This link joins the shoulder and elbow of a robot arm, whose parallel axes are 880 mm apart. Depths count outward from the shoulder joint's output face. The shoulder cartridge has a 170 mm flange that seats at 28 mm, a 140 mm body, twelve M6 screws on a 156 mm circle and an overall length of 146 mm. The elbow cartridge has a 128 mm flange that seats at 9 mm, a 106 mm body, twelve M5 on 117 mm, and ends at 121 mm. Each also has a clocking pin on its screw circle. The neighbouring links turn 1 mm away, at 3 mm by the shoulder and −12 mm by the elbow. Cables run inside from joint to joint, and both cartridges must be reachable from behind. Peak torques are 841 and 459 N m. Indoor use, 40 a year.

The link is a closed hollow with a large bore at each end. Milled from solid it would start as some 80 kg of billet, and a welded one would pull its seats out of line. At 40 a year a sand casting in A356 fits, in two mould halves round one core, with 1.5° of draft, and is then machined at its ports.

Two barrels, 180 and 136 mm across, hold the cartridges. The beam between them is about 96 mm wide and 126 mm high at mid-length, with 5 mm walls. Even if the full 841 N m acted there, the stress would be about 13 MPa.

Each flange seat has a ring of thick metal behind it for the screw threads. The bores are 0.04 mm over the cartridge bodies, so they centre the joints. Behind, a 102 mm opening at the shoulder and a 32 mm one at the elbow take screwed lids. Two shallow V grooves run round the shoulder barrel, and a machined flat marks where the gate was cut off.

CAD program (CadQuery, mm):

```python
"""Upper arm. The finished piece has its origin midway between the two axes, 69 mm deep: the shoulder's axis (J2) is at x = -440, the elbow's (J3) at x = 440, the shoulder joint's output face at y = 69, and depths run toward -y."""

import math
import cadquery as cq

LEAD_IN = 0.4  # chamfer on turned edges
UPPER_ARM = 880
J2_FACE = -81
J3_FACE = -66
PILOT, SEAM = 3, 1  # depth of a link on its output, gap between two links
UPPER_ARM_WALL = 5
GATE = dict(d=16, upper_arm=-111.2)  # flats on the far flanks, where the gates are cut off
LARGE = dict(outside=180, flange=170, seat=28, ring=14, body=140, dowel=(6, 12, 120), flange_bolts=(6, 12, 156, 25))
MEDIUM = dict(outside=136, flange=128, seat=24, ring=12, body=106, dowel=(5, 10, 90), flange_bolts=(5, 12, 117, 22))
LARGE_LID = dict(d=122, opening=102, pcd=112, screws=4, ring=9)
ELBOW_LID = dict(d=50, opening=32, pcd=41, screws=3, ring=7)
HUB_END = -230
ELBOW_END = -212
UPPER_ARM_ROWS = [(0, -222, -98, -84, 84, 3.6), (70, -221, -99, -83, 83, 3.6), (150, -214, -103, -73, 73, 3.8), (250, -209, -108, -66, 66, 4),
                  (480, -207, -111, -63, 63, 4), (690, -207, -112, -61, 61, 4), (775, -207, -102, -62, 62, 3.8), (UPPER_ARM, -205, -90, -63, 63, 3.6)]
HUB_SEAMS = (-135, -185)
SEAM_DEPTH = 0.8


def section(x, y0, y1, z0, z1, n, slope):
    """The outline across X at x: y0 to y1 wide at z = 0, z0 to z1 high. n: 2 an ellipse, 3 full, 6 nearly square. Both halves lean in from z = 0 by slope, the draft."""
    y, half, edges = (y0 + y1) / 2, (y1 - y0) / 2, []
    for high in (z1, z0):
        lean = min(slope * abs(high), 0.6 * half)
        fine = []
        for k in range(401):
            t = k * math.pi / 400
            r = abs(math.sin(t)) ** (2 / n) if 0 < k < 400 else 0
            across = math.copysign(abs(math.cos(t)) ** (2 / n), math.cos(t))
            fine.append(cq.Vector(x, y + (half - lean * r) * across, high * r))
        run = [0]
        for a, b in zip(fine, fine[1:]):
            run.append(run[-1] + (b - a).Length)
        points = [fine[0]]
        for k in range(1, 12):
            s = run[-1] * k / 12
            i = sum(length <= s for length in run) - 1
            points.append(fine[i] + (fine[i + 1] - fine[i]) * ((s - run[i]) / (run[i + 1] - run[i])))
        points.append(fine[-1])
        ways = [cq.Vector(0, -lean, way * high).normalized() * (run[-1] / 12) for way in (1, -1)]
        edges.append(cq.Edge.makeSpline(points, tangents=ways, parameters=list(range(13)), scale=False))
    return cq.Wire.assembleEdges(edges)


def even(rows):
    """Rows at even steps, on curves that pass through the given ones and never overshoot them: a loft through uneven sections bulges."""
    steps = [math.hypot(b[0] - a[0], max(abs(v - u) for u, v in zip(a[1:5], b[1:5]))) for a, b in zip(rows, rows[1:])]
    rates = [[(v - u) / h for u, v in zip(a, b)] for a, b, h in zip(rows, rows[1:], steps)]
    slopes = [rates[0], *([2 * p * q / (p + q) if p * q > 0 else 0 for p, q in zip(a, b)] for a, b in zip(rates, rates[1:])), rates[-1]]
    out, count = [], min(max(round(sum(steps) / 15), 20), 40)
    for i in range(count):
        s, k = i * sum(steps) / (count - 1), 0
        while k < len(steps) - 1 and s > steps[k]:
            s, k = s - steps[k], k + 1
        t, h = s / steps[k], steps[k]
        out.append([(1 + 2 * t) * (1 - t) ** 2 * a + t * (1 - t) ** 2 * h * p + t * t * (3 - 2 * t) * b + t * t * (t - 1) * h * q
                    for a, b, p, q in zip(rows[k], rows[k + 1], slopes[k], slopes[k + 1])])
    return out


def inset(rows, wall):
    """The rows of the room inside, a wall's thickness in from the skin."""
    out = []
    for k, r in enumerate(rows):
        a, b = rows[max(k - 1, 0)], rows[min(k + 1, len(rows) - 1)]
        sides = [r[i] + wall * math.hypot(1, (b[i] - a[i]) / (b[0] - a[0])) * (1 if i % 2 else -1) for i in range(1, 5)]
        out.append((r[0], *sides, r[5]))
    return out


def body(rows, wall=0.0, draft=1.5):
    """A smooth solid along X through rows (x, y0, y1, z0, z1, n). With wall: the room inside."""
    rows = even(inset(rows, wall))
    wires = []
    for k, r in enumerate(rows):
        a, b = rows[max(k - 1, 0)], rows[min(k + 1, len(rows) - 1)]
        steep = min(math.hypot(1, max(abs(b[1] - a[1]), abs(b[2] - a[2])) / (b[0] - a[0])), 4)
        wires.append(section(*r, math.tan(math.radians(draft)) * steep))
    return cq.Workplane(obj=cq.Solid.makeLoft(wires))


def barrel(x, r, start, end, rim, wall=0):
    """A joint's barrel from start to end along y, with a rounded rim at its end; with wall, the room in it."""
    return (cq.Workplane("XZ", origin=(x, start - wall, 0)).circle(r - wall).extrude(start - end - 2 * wall)
            .faces("<Y").edges().fillet(rim - wall))


def disc(d, x, y0, y1):
    """A cylinder from y0 down to y1."""
    return cq.Workplane("XZ", origin=(x, y0, 0)).circle(d / 2).extrude(y0 - y1)


def mouthed(d, x, y, deep):
    """A bore from y inward, with a lead-in."""
    way = math.copysign(1, deep)
    return (cq.Workplane("XY", origin=(x, 0, 0))
            .polyline([(0, y - way), (d / 2 + LEAD_IN, y - way), (d / 2 + LEAD_IN, y), (d / 2, y + way * LEAD_IN), (d / 2, y + deep), (0, y + deep)])
            .close().revolve(360, (0, 0, 0), (0, 1, 0)))


MOUTH = PILOT + SEAM
SEATS = [(0, J2_FACE, LARGE), (UPPER_ARM, J3_FACE, MEDIUM)]
LIDS = [(0, HUB_END, LARGE_LID), (UPPER_ARM, ELBOW_END, ELBOW_LID)]


def bodies(w):
    return [body(UPPER_ARM_ROWS, w), barrel(0, LARGE["outside"] / 2, J2_FACE - MOUTH, HUB_END, 29, w),
            barrel(UPPER_ARM, MEDIUM["outside"] / 2, J3_FACE - MOUTH, ELBOW_END, 24, w)]


link, hub, elbow = bodies(0)
r, half = LARGE["outside"] / 2, 1.5 * SEAM_DEPTH
for y in HUB_SEAMS:
    seam = (cq.Workplane("XY").polyline([(r - SEAM_DEPTH, y), (r + SEAM_DEPTH, y - 2 * half), (r + SEAM_DEPTH, y + 2 * half)])
            .close().revolve(360, (0, 0, 0), (0, 1, 0)))
    hub = hub.cut(seam)
skin = link.union(hub).union(elbow)

# The thick ring that a port keeps clear of the room
link_room, hub_room, elbow_room = bodies(UPPER_ARM_WALL)
room = link_room.union(hub_room).union(elbow_room)
for x, face, size in SEATS:
    room = room.cut(disc(size["outside"] - 2, x, face + 5, face - size["seat"] - size["ring"]))
for x, face, size in LIDS:
    room = room.cut(disc(size["d"] - 2, x, face + size["ring"], face - 5))

part = skin.cut(room)

# What is machined at a port
for x, face, size in SEATS:
    floor = face - size["seat"]
    thread, count, pcd, _ = size["flange_bolts"]
    dowel_d, _, dowel_angle = size["dowel"]
    seat = cq.Workplane("XZ", origin=(x, floor + 1, 0))
    bolts = seat.polarArray(pcd / 2, 180 / count, 360, count).circle(thread / 2).extrude(size["ring"] + 1.5)
    dowel = seat.polarArray(pcd / 2, dowel_angle, 360, 1).circle(dowel_d / 2).extrude(size["ring"] + 1.5)
    part = (part.cut(disc(size["flange"] + 1, x, face, floor))
            .cut(mouthed(size["body"] + 0.04, x, floor, -size["ring"] - 1))
            .cut(bolts).cut(dowel))

for x, face, size in LIDS:
    screws = (cq.Workplane("XZ", origin=(x, face - 1, 0))
              .polarArray(size["pcd"] / 2, 45 if size["screws"] == 4 else 0, 360, size["screws"])
              .circle(3 / 2).extrude(-size["ring"] - 1.5))
    part = part.cut(mouthed(size["opening"], x, face, size["ring"] + 1)).cut(screws)

part = part.cut(disc(GATE["d"], UPPER_ARM / 2, GATE["upper_arm"] + 5, GATE["upper_arm"]))

# origin of that piece
result = part.translate((-UPPER_ARM / 2, -(HUB_END + J3_FACE - MOUTH) / 2, 0))
```
